The door of an outdoor control cabinet is a pan of 2 mm sheet, and it is too soft to press its seal evenly. We want a bar across its inside, one near the top and one near the bottom.

Measure from the middle of the door's inner face. The foam seal sits on the cabinet, 13 mm wide, with its centre line 299.5 mm above and below the middle. It is 14 mm high when free, and wants to be squeezed to about 10 mm. With the door shut, the surface that carries the seal is 20 mm from the door's inner face. Upright bars, designed separately, stand between the two cross bars; their outer sides are 336 mm from the middle, and the corners must be closed. Inside, the pan measures 696 x 630 mm. That makes 600 bars a year, exposed to damp.

With 20 mm between door and cabinet and 10 mm left for the squeezed foam, the bar must be 10 mm thick. A width of 15 mm covers the 13 mm seal with 1 mm to spare on each side.

That is a standard flat, so the part is S235 bar sawn to length, with no holes. It is welded to the door and coated with it. The coating can't reach between bar and sheet, and short welds, which spare the thin sheet from warping, leave a gap there that leads past the seal. A bead of sealant all round the bar, and over its joints with the uprights, must close it to keep the damp out.

The length is 672 mm, twice 336, so the bar runs over the ends of the uprights and the seal meets metal right round the corners. It still clears the pan's sides by 12 mm.

The thickness also supplies the stiffness. For the same 15 mm strip, 10 mm of steel is (10/2)³ = 125 times as stiff as the door's own 2 mm sheet, so the seal is pressed across the door's whole width, not only near its locks and hinges.

The part in build123d (millimetres):

```python
"""Door rail. The origin is the middle of its welded face, 299.5 above or below the middle of the door's inner face; z runs toward the cabinet."""

from build123d import *

MOUTH_W = 644
DOOR_BAR_W, DOOR_BAR_T = 15, 10  # a frame that stiffens the door and presses the gasket
DOOR_SEAL_W = 13


def block(xs, ys, zs, mode=Mode.ADD):
    with Locations((min(xs), min(ys), min(zs))):
        Box(*(abs(b - a) for a, b in (xs, ys, zs)), align=Align.MIN, mode=mode)


def across(width, middle=0):
    return (middle - width / 2, middle + width / 2)


length = MOUTH_W + DOOR_SEAL_W + DOOR_BAR_W

with BuildPart() as bar:
    block(across(length), across(DOOR_BAR_W), (0, DOOR_BAR_T))

result = bar.part
```
